An ultrasonic sensor looks forward from the nose of a small robot car. This part carries it by its two round cans. Sizes are from the deck's top, at the centre of the opening used.

- The deck is 3 mm thick, with an opening of two crossed slots, 6.8 x 3.25 mm.
- The cans are 16 mm in diameter and 12 mm long, 26.5 mm apart, with their axes 21 mm up.
- The sensor's circuit board begins 5.4 mm behind the opening's centre. Between the cans a crystal stands 3.5 mm forward of the board.
- A notch in another piece keeps the board's lower edge from swinging.
- The sensor weighs 9 g. Plugging in wires pushes it down with 5 N.
- The sensor goes in and comes out by hand, from above.
- 1,000 are needed a year.

The sensor comes in from above and is pushed down, so each can lies in a ring that is open at the top. The rings reach 20 degrees past the cans' centres. Their mouths are about 14.4 mm wide, so each side gives way by 0.8 mm to let a 16 mm can through. A bore of 15.5 mm then keeps a light squeeze. That calls for a springy sheet, and I laser cut 3 mm acetal.

Upright across the car, the sheet's rear face is 1.5 mm behind the opening's centre, which leaves 0.4 mm to the crystal.

Two stems stand on a yoke 4.5 mm deep. One split peg holds the foot. Its slit runs 5 mm up into the yoke to free the prongs and leaves 3.3 mm above. With 2.5 N on each can, about 9 mm outside the place where the foot bears, that section sees 22.5 / 5.4 = 4 MPa.

The model, in CadQuery:

```python
"""Sensor mount. Stands on y = 0: a yoke with an open ring for each can."""

import math

import cadquery as cq

SHEET = 3  # white acetal, set to each batch as measured; the width of the deck's slots follows it
PLATE = 3  # red acrylic, set to each batch as measured; the pegs' catches follow it
PEG_W = 6.6
PEG_HEAD, HEAD_GAP = 3.4, 2.2  # height beyond the sheet, and room between the two heads
BARB = 0.6
PRONG = 1.25
PEG_DRAW = 0.25  # the barb's 45 degree catch starts so far inside the sheet, and draws the shoulder tight
ROOT_W, ROOT_DEEP = 0.8, 1  # rounds a prong's root beside a narrow shoulder
FOOT_W = 10
CAN_D = 16
CAN_PITCH = 26.5
SENSOR_RISE = 21
RING_W, RING_PAST = 2.7, 20  # the open rings reach so many degrees past the cans' centres
RING_SQUEEZE = 0.5  # on the diameter
YOKE_LOW, YOKE_HIGH, STEM_W = 3.8, 8.3, 6
YOKE_SLIT = 5  # the peg's slit reaches into the stiff yoke


def sheet():
    """A workplane on the sheet's underside."""
    return cq.Workplane("XY", origin=(0, 0, -SHEET / 2))


def outline(*corners, mirrored=False):
    """A piece of sheet through corners (x, y) or (x, y, radius); mirrored, they are its right half."""
    if mirrored:
        corners += tuple((-x, *rest) for x, *rest in reversed(corners) if x)
    body = sheet().polyline([corner[:2] for corner in corners]).close().extrude(SHEET)
    for x, y, *radius in corners:
        if radius:
            body = body.edges("|Z").edges(cq.selectors.NearestToPointSelector((x, y, 0))).fillet(radius[0])
    return body


def peg(grip=PLATE, gap=HEAD_GAP):
    """Two barbed prongs that stand on y = 0 and pass through sheets of that thickness; gap lies between their heads."""
    side, catch, top = PEG_W / 2, grip - PEG_DRAW, grip + PEG_HEAD
    tip = side - 0.3
    round_off = (tip - gap / 2) / 2
    prong = outline((side - PRONG, 0), (side, 0), (side, catch), (side + BARB, catch + BARB), (side + BARB, grip + 1, 1), (tip, top, round_off),
                    (gap / 2, top, round_off), (gap / 2, grip + 1.2, 0.5), (side - PRONG, grip, 0.5))
    return prong.union(prong.mirror("YZ"))


def peg_slit(deep):
    """The round-ended cuts that give a peg's prongs their length and round their roots."""
    slit = sheet().rect(PEG_W - 2 * PRONG, 2 * deep).extrude(SHEET).edges("|Z").fillet(1.5)
    roots = sheet().rarray(PEG_W + ROOT_W, 1, 2, 1).slot2D(2 * ROOT_DEEP, ROOT_W, 90).extrude(SHEET)
    return slit.union(roots)


outer, inner = (CAN_PITCH + STEM_W) / 2, (CAN_PITCH - STEM_W) / 2
stem_top = SENSOR_RISE - CAN_D / 2 - RING_W / 2  # within the ring's width
yoke = outline((FOOT_W / 2, 0, 0.5), (FOOT_W / 2, YOKE_LOW, 1.5), (outer, YOKE_LOW, 1.5), (outer, stem_top),
               (inner, stem_top), (inner, YOKE_HIGH, 1.5), mirrored=True)

ring_in = (CAN_D - RING_SQUEEZE) / 2
ring_out = ring_in + RING_W
end_x, end_y = math.cos(math.radians(RING_PAST)), math.sin(math.radians(RING_PAST))
ring = (
    sheet()
    .moveTo(ring_out * end_x, ring_out * end_y)
    .threePointArc((0, -ring_out), (-ring_out * end_x, ring_out * end_y))
    .tangentArcPoint((-ring_in * end_x, ring_in * end_y), relative=False)
    .threePointArc((0, -ring_in), (ring_in * end_x, ring_in * end_y))
    .tangentArcPoint((ring_out * end_x, ring_out * end_y), relative=False)
    .close()
    .extrude(SHEET)
)
ring_y = SENSOR_RISE - RING_SQUEEZE / 2  # each can lies on its ring's bottom

mount = (
    yoke
    .union(ring.translate((CAN_PITCH / 2, ring_y, 0)))
    .union(ring.translate((-CAN_PITCH / 2, ring_y, 0)))
    .cut(peg_slit(YOKE_SLIT))
    .union(peg().rotate((0, 0, 0), (0, 0, 1), 180))
)

result = mount
```
